This screw works a wire clamp in an energy meter. Its tip stands on a copper link, and a cage threaded on it rises to grip the wire. Undone, it must push the cage down again, and it must not come out.

Measured upwards from the link's top face:
- the cage is tapped M4 x 0.7; its threaded roof lies between 0.1 and 3.2 mm when open, and its top reaches 10.2 mm when closed;
- a plastic collar with a 6 mm hole has its underside at 14.3 mm, and belongs to a snapped-on case that the screw must not lift off;
- an installer tightens with a 1.0 x 5.5 mm blade to 1.2 N m, giving 2.1 kN.

There are eight in each meter, 400,000 a year.

At 400,000 a year the screw is cold headed and its thread rolled. It is then hardened to class 8.8 and zinc plated. Under 2.1 kN the 3 mm tip sees 2,100 / 7.07 = 297 MPa, well below the 640 MPa yield.

The shank is 11 mm long, so the head stays 0.8 mm clear of the closed cage. The head is 7 mm across, too wide for the collar's hole, and 2.2 mm high. That leaves 1.1 mm to rise before it meets the collar.

The last 2.5 mm are a plain tip. With the cage fully open only 0.7 mm of thread still engages, and it runs out 0.4 mm before the head reaches the collar. Further turning then does no harm; pressing the screw down picks the thread up again.

The slot is 1.0 mm wide and 1.1 mm deep. That is line to line with the blade, so its tolerance may only go upwards.

The model, in CadQuery:

```python
"""Terminal screw, tip down. z = 0 is the head's underside, 11 mm above the link's top face when the tip stands on it."""

import cadquery as cq

SCREW_D = 4
SCREW_L = 11
HEAD_D = 7
HEAD_H = 2.2
SLOT_W = 1
SLOT_H = 1.1
DOG_D = 3
DOG_L = 2.5

screw = (
    cq.Workplane("XY")
    .circle(HEAD_D / 2)
    .extrude(HEAD_H)
    .edges("%CIRCLE")
    .fillet(0.4)
    .faces("<Z")
    .workplane()
    .circle(SCREW_D / 2)
    .extrude(SCREW_L - DOG_L)
    .faces("<Z")
    .workplane()
    .circle(DOG_D / 2)
    .extrude(DOG_L)
    .faces(">Z")
    .workplane()
    .rect(2 * HEAD_D, SLOT_W)
    .cutBlind(-SLOT_H)
)

result = screw
```
